A tray of spare bit sockets is to hang on the side of a conveyor beam, and it needs a support.

Datum: the beam's vertical face and the tray's underside, measured from the tray's middle along the beam. The tray is 360 mm long and reaches 200 mm out from the face. It takes two M6 screws from below, 100 mm out and 120 mm to either side. Eight bits, 9 mm thick, hang 44 mm below it: at 50 and 150 mm out, each 45 and 135 mm to either side. They must not touch anything. The beam offers two M6 threads, 43 mm below the tray and 120 mm to either side. A groove 8 mm wide and 2 mm deep runs along its face, 59 to 67 mm below the tray.

Tray and sockets weigh about 4 kg. Someone will lean on the outer edge, so allow 200 N there. One per machine, 40 machines a year, indoors.

One fold does the whole job: a flat leg under the tray and an upright leg on the beam. The bracket is laser-cut from 4 mm S235, bent once and powder-coated, so it needs no welding and no tool of its own.

The leaning hand sets the thickness. 200 N at 200 mm, with the tray's 4 kg at 100 mm, is 44 Nm. At the upright leg's screw holes 297 mm of 4 mm sheet has 791 mm³: 56 MPa, far below yield. In 2 mm sheet it would be four times as much, about 220 MPa, too near yield for a public shelf.

The flat leg is 170 mm deep and 310 mm long, so the tray overhangs it on its three free sides and hides its edges. Eight 14 mm holes let the bits through with 2.5 mm to spare on each side. The upright leg is 65 mm tall. Its two 6.6 mm holes lie 43 mm down. Of the 22 mm below them the last 6 mm lie over the beam's groove, which leaves 16 mm to press against the beam when the edge is loaded. The 44 Nm then pull each screw with about 1.4 kN, which an M6 carries easily.

The part in FreeCAD (millimetres):

```python
"""Tray bracket, drawn upside down: X runs out from the beam's face, Y along the beam from the tray's middle, and Z down from the tray's underside."""

import math

import FreeCAD as App
import Part
from FreeCAD import Vector


def grid(us, vs):
    return [(u, v) for u in us for v in vs]


def both(size, middle=0):
    return middle - size, middle + size


CLEAR = {3: 3.4, 4: 4.5, 5: 5.5, 6: 6.6, 8: 9, 10: 11, 12: 13.5, 16: 17.5}  # ISO 273, medium
LINE = dict(z=597)
TRAY = dict(length=360, width=200, top=838, thick=20, bit=11, bracket=4, screws=both(120))


def spot(axis, at, place=(0, 0)):
    u, v = place
    return {"X": Vector(at, u, v), "Z": Vector(u, v, at)}[axis]


def bore(part, d, start, end, axis="Z", at=((0, 0),)):
    rods = [Part.makeCylinder(d / 2, end - start, spot(axis, start, place), spot(axis, 1)) for place in at]
    return part.cut(rods)


def folded_angle(flat, upright, span, thick):
    """Sheet bent once along Y with an inner radius of one thickness: one leg lies on z = 0, the other stands on x = 0."""
    start, end = span
    bend = 2 * thick
    outer = bend - 2 * thick * math.sqrt(0.5)
    inner = bend - thick * math.sqrt(0.5)

    def point(x, z):
        return Vector(x, start, z)

    shape = Part.Wire([
        Part.makePolygon([point(bend, 0), point(flat, 0), point(flat, thick), point(bend, thick)]),
        Part.Arc(point(bend, thick), point(inner, inner), point(thick, bend)).toShape(),
        Part.makePolygon([point(thick, bend), point(thick, upright), point(0, upright), point(0, bend)]),
        Part.Arc(point(0, bend), point(outer, outer), point(bend, 0)).toShape(),
    ])
    return Part.Face(shape).extrude(Vector(0, end - start, 0))


BRACKET_Z = 178


def make_tray_bracket():
    bracket = folded_angle(TRAY["width"] - 30, 65, both(TRAY["length"] / 2 - 25), TRAY["bracket"])
    bracket = bore(bracket, TRAY["bit"] + 3, 0, TRAY["bracket"], at=TRAY_NESTS)
    bracket = bore(bracket, CLEAR[6], 0, 4, at=grid((TRAY["width"] / 2,), TRAY["screws"]))
    bracket = bore(bracket, CLEAR[6], 0, 4, "X", grid(TRAY["screws"], (TRAY["top"] - TRAY["thick"] - LINE["z"] - BRACKET_Z,)))
    return bracket


TRAY_NESTS = grid(both(50, TRAY["width"] / 2), (-135, -45, 45, 135))

result = make_tray_bracket()
Part.show(result)
```
